- Carries both mop drives of a floor robot and moves them 7 mm up and 1.5 mm down; 60,000 a year.
- Datum: body centre, y aft, z from the floor, pads down.
- Two gear cases, to be closed at their rims, z = 31.5. Spindles (±62, 104), motors above at (±101.2, 68.7). On the line from motor to spindle, gear pins stand at 15 and 33.6 mm and end 1.8 above the rim. Case screws: 18 along and 18 to either side; 72.1 along.
- Motor: 8 mm boss, two M3 holes 17 apart.
- Spindle gears end 5 below the rim.
- Posts: 5 mm, at (±41, 126), z = 24 to 68. Springs round them, 10 outside, 8.8 inside, 24 long, push down from z = 68.
- A cam, 7 wide, lifts at x = 0 from z = 31.5, with up to 21 N. It is an eccentric that turns about y = 130; the point where it pushes wanders aft to y = 134.3 at mid-turn and is back at 130 at the top.
- A blower fills the middle up to y = 112.

It must not jam on its posts, and that shapes it. Each sleeve is 35 mm long, from z = 25.5 to 60.5. The cam pushes at most 8.3 mm behind the posts' line, at mid-turn, so 21 N cause a side force of just 21 × 8.3 / 35 = 5 N. The drives' weight, ahead of the posts, adds a few newtons.

The sleeves are moulded undersize and drilled together to 5.2 mm in a jig, which makes them parallel; draft alone would leave them bearing at one end. They are 8 mm outside, so the springs fit round them and stand on collars at z = 44.

A 2 mm plate closes both gear cases, with blind seats for the pins and studs over the spindles. This saves two covers. The plates are joined by a bridge that starts at y = 113, just behind the blower, and has ribs 7 mm high. A tongue reaches over the cam.

Glass-filled PA6 gives the stiffness and slides well enough on steel for these slow moves.

The model, in CadQuery:

```python
"""Mop carrier."""

import math
import cadquery as cq

SIDES = (1, -1)  # left, right
THIN = 1.8  # gear cases and inner walls
PLATE = 2  # covers and lids
DRAFT, LEAST_DRAFT = 1, 0.6  # degrees; the second on tall walls
RUN = 0.2  # play of a moulded running fit
SMALL_CLEAR = 2.5
SMALL_BOSS = 5.2
STAGES = (0.5, 12, 48), (0.6, 12, 50), (0.8, 12, 36)  # module, pinion, wheel
SPANS = [module * (small + large) / 2 for module, small, large in STAGES]
TRAIN = sum(SPANS)
GEAR_ROOMS = 12.7, 13.2, 16.2, 16.2  # free radius round motor, clusters and spindle
CASE_DEPTH = 11
CASE_TOP = CASE_DEPTH + PLATE
PIN_D, PIN_L, PIN_FOOT = 2, 14, -1.2  # the clusters' pins stand in blind holes
SPINDLE_TOP = 6
MOTOR_BOSS = 8
MOTOR_SCREWS = 17
MOTOR_TAP = 3
MOP_X = 62
MOP_Y = 104
MOP_Z, MOP_HEADING = 20.5, 42  # gear case's floor, heading of its train
SAG = 1.5
CARRIER_Z = MOP_Z + CASE_DEPTH
MOP_LUGS = (18, 18), (18, -18), (TRAIN + 19.3, 0)
BRIDGE, BRIDGE_X = (113, 121.5), 38
GUIDE_AT = (41, 126)
GUIDE_D = 5
GUIDE_Z = 24
SLEEVE_D, SLEEVE_TOP, SLEEVE_COLLAR = 8, 60.5, (10.8, 44)  # the carrier's long sleeves; the springs stand round them on a collar
CAM_Y = 130


def polar(r, angle, about=(0, 0)):
    return about[0] + r * math.cos(math.radians(angle)), about[1] + r * math.sin(math.radians(angle))


def heading_of(start, end):
    return math.degrees(math.atan2(end[1] - start[1], end[0] - start[0]))


def rect(x0, x1, y0, y1, z):
    return cq.Workplane("XY", origin=((x0 + x1) / 2, (y0 + y1) / 2, z)).rect(x1 - x0, y1 - y0)


def slot(start, end, d, z):
    middle = ((start[0] + end[0]) / 2, (start[1] + end[1]) / 2, z)
    return (
        cq.Workplane("XY", origin=middle)
        .transformed(rotate=(0, 0, heading_of(start, end)))
        .slot2D(math.dist(start, end) + d, d)
    )


def holes(points, d, z0, z1):
    return cq.Workplane("XY", origin=(0, 0, z0)).pushPoints(points).circle(d / 2).extrude(z1 - z0)


def bosses(points, d, z0, z1, draft=LEAST_DRAFT):
    return cq.Workplane("XY", origin=(0, 0, z0)).pushPoints(points).circle(d / 2).extrude(z1 - z0, taper=draft)


STRAIGHT_TRAIN = [(sum(SPANS[:k]), 0) for k in range(4)]  # motor, two clusters, spindle


def gear_room(train, wall, z):
    """The outline of a band drawn tight round the gears; the first cluster lies inside it."""
    motor, _, cluster, spindle = train
    r_motor, _, r_cluster, r_spindle = [r + wall for r in GEAR_ROOMS]
    lean = math.degrees(math.acos((r_motor - r_cluster) / math.dist(motor, cluster)))
    return (
        cq.Workplane("XY", origin=(0, 0, z))
        .moveTo(*polar(r_motor, lean, motor))
        .lineTo(*polar(r_cluster, lean, cluster))
        .threePointArc(polar(r_cluster, (lean + 90) / 2, cluster), polar(r_cluster, 90, cluster))
        .lineTo(*polar(r_spindle, 90, spindle))
        .threePointArc(polar(r_spindle, 0, spindle), polar(r_spindle, -90, spindle))
        .lineTo(*polar(r_cluster, -90, cluster))
        .threePointArc(polar(r_cluster, -(lean + 90) / 2, cluster), polar(r_cluster, -lean, cluster))
        .lineTo(*polar(r_motor, -lean, motor))
        .threePointArc(polar(r_motor, 180, motor), polar(r_motor, lean, motor))
        .close()
    )


def case_cover(train, lugs, d=SMALL_BOSS + 0.8):
    cover = gear_room(train, THIN, CASE_DEPTH).extrude(PLATE)
    for lug in lugs:
        nearest = min(train, key=lambda at: math.dist(at, lug))
        cover = cover.union(slot(nearest, lug, d, CASE_DEPTH).extrude(PLATE))
    return cover


MOP_FRAMES = [
    cq.Location((side * MOP_X, MOP_Y, MOP_Z), (0, 0, 90 + side * (90 - MOP_HEADING))) * cq.Location((-TRAIN, 0, 0))
    for side in SIDES
]


def make_mop_carrier():
    top = CARRIER_Z + PLATE
    guides = [(side * GUIDE_AT[0], GUIDE_AT[1]) for side in SIDES]
    collar_d, collar_z = SLEEVE_COLLAR

    # plate
    carrier = rect(-50, 50, *BRIDGE, CARRIER_Z).extrude(PLATE)
    carrier = carrier.union(rect(-4.5, 4.5, BRIDGE[0], CAM_Y + 6, CARRIER_Z).extrude(PLATE).edges("|Z").fillet(1))
    corner = rect(BRIDGE_X - 5, 50, MOP_Y - 6, BRIDGE[1], CARRIER_Z).extrude(PLATE).edges("|Z").fillet(2)
    corner = corner.union(slot((GUIDE_AT[0], BRIDGE[0]), GUIDE_AT, collar_d + 0.4, CARRIER_Z).extrude(PLATE))
    carrier = carrier.union(corner).union(corner.mirror("YZ"))
    cover = case_cover(STRAIGHT_TRAIN, MOP_LUGS)
    for frame in MOP_FRAMES:
        carrier = carrier.union(cover.val().moved(frame))

    # ribs across the gear cases, with rounded roots
    rib = slot((BRIDGE_X, MOP_Y), (MOP_X + 14, MOP_Y - 14), THIN + 0.2, top - 1).extrude(8, taper=DRAFT)
    carrier = carrier.union(rib).union(rib.mirror("YZ"))
    level = carrier.faces("|Z").filter(lambda face: abs(face.Center().z - top) < 0.01)
    roots = [edge for face in level.vals() for wire in face.innerWires() for edge in wire.Edges()]
    carrier = carrier.newObject(roots).fillet(THIN / 2)

    # bridge with its troughs
    rib = slot((BRIDGE_X, MOP_Y), (BRIDGE_X, GUIDE_AT[1] - 2), THIN + 0.4, top - 1).extrude(8, taper=DRAFT)
    carrier = (
        carrier
        .union(rect(-BRIDGE_X - 1, BRIDGE_X + 1, BRIDGE[0] + 0.2, BRIDGE[1] - 0.2, top - 1).extrude(8, taper=DRAFT))
        .union(rect(-1, 1, BRIDGE[0] + 1, CAM_Y + 5, top - 1).extrude(8, taper=DRAFT))
        .union(rib)
        .union(rib.mirror("YZ"))
    )
    trough = (
        rect(1, BRIDGE_X - 1, BRIDGE[0] + 1.8, BRIDGE[1] - 1.8, top + 7)
        .extrude(-7, taper=DRAFT)
        .edges("not >Z")
        .fillet(THIN / 2)
    )
    carrier = carrier.cut(trough).cut(trough.mirror("YZ"))

    # sleeves
    carrier = (
        carrier
        .union(bosses(guides, SLEEVE_D, CARRIER_Z, GUIDE_Z + SAG))
        .union(bosses(guides, collar_d, CARRIER_Z, collar_z))
        .union(bosses(guides, SLEEVE_D, collar_z, SLEEVE_TOP))
        .cut(holes(guides, GUIDE_D + RUN, GUIDE_Z, SLEEVE_TOP))  # parallel, so that both ends of a sleeve bear
    )

    # motor seats, blind seats of the clusters' pins, and studs that take the spindles' thrust
    motor, *clusters, spindle = STRAIGHT_TRAIN
    motor_screws = [(motor[0], motor[1] + side * MOTOR_SCREWS / 2) for side in SIDES]
    added = [
        bosses(clusters, PIN_D + 3, CASE_TOP - 0.5, CASE_TOP + 0.9),
        bosses([spindle], 4, CASE_DEPTH + 0.5, SPINDLE_TOP + RUN),
    ]
    removed = [
        holes([motor], MOTOR_BOSS + 0.1, CASE_DEPTH, CASE_TOP),
        holes(motor_screws, MOTOR_TAP + 0.2, CASE_DEPTH, CASE_TOP),
        holes(clusters, PIN_D + 0.05, CASE_DEPTH, PIN_FOOT + PIN_L + 0.1),
        holes(MOP_LUGS, SMALL_CLEAR, CASE_DEPTH, CASE_TOP),
    ]
    for frame in MOP_FRAMES:
        for part in added:
            for solid in part.solids().vals():
                carrier = carrier.union(solid.moved(frame))
        for part in removed:
            for solid in part.solids().vals():
                carrier = carrier.cut(solid.moved(frame))
    return carrier


result = make_mop_carrier()
```
